- A red window in the top of a fork's tip. It marks the tip for people nearby and keeps dirt off the sensor lead below.
- Seat: a triangular pocket 2 mm deep, in a flat face. Its base is 52 mm and its height 42 mm before the corners are rounded at 3 mm.
- The pocket's floor meets its wall in a 0.6 mm fillet. Inside it, a ledge 2.5 mm wide runs round an open hole.
- Nothing may stand above the face, since pallets slide over the fork. The pallet's weight rests elsewhere: the face slopes 3° down from the fork's top.
- Dry indoor use, 5 to 40 °C.
- 200 a year.

Red acrylic has its colour right through, so scratches from pallets do not remove it. The window is flat and small, and a laser cuts it from extruded sheet without a tool. It is 1.5 mm thick in a pocket 2 mm deep, since nothing may stand above the face. In a window of 2 mm, 0.1 mm of glue would leave it 0.1 mm proud, and sheet that is 10% over would make that 0.3 mm. The thickest 1.5 mm sheet, 1.65 mm, lies 2 − 1.65 − 0.1 = 0.25 mm below the face. Cast sheet will not do: it may be another 0.4 mm thicker, 2.05 mm, and stand proud again.

The outline is the pocket's, drawn in by 0.6 mm all round. This is the fillet's radius, so the lens lies flat on the ledge instead of riding up on the corner. It still covers 2.5 − 0.6 = 1.9 mm of ledge, where it is glued. The window needs no holes or screws, which would have to be sunk in 1.5 mm.

The model, in build123d:

```python
"""Tip lens."""

from build123d import *

UP = (0, 0, 1)
LENS_X, LENS_L, LENS_W, LENS_T = -74, 42, 52, 1.5  # the pocket is 2 deep, which leaves room for glue and for thick sheet


def outline(*corners):
    """A polygon of (x, y) corners; (x, y, r) is a rounded one."""
    with BuildSketch() as sketch:
        Polygon(*[c[:2] for c in corners], align=None)
        for x, y, radius in (c for c in corners if len(c) == 3):
            fillet(sketch.vertices().sort_by_distance((x, y, 0))[0], radius)
    return sketch.sketch


def lens_outline(inside):
    with BuildSketch() as lens:
        add(outline((LENS_X, -LENS_W / 2, 3), (LENS_X, LENS_W / 2, 3), (LENS_X - LENS_L, 0, 3)))
        if inside:
            offset(amount=-inside, kind=Kind.INTERSECTION)
    return lens.sketch


with BuildPart() as lens:
    extrude(lens_outline(0.6), LENS_T, dir=UP)

result = lens.part
```
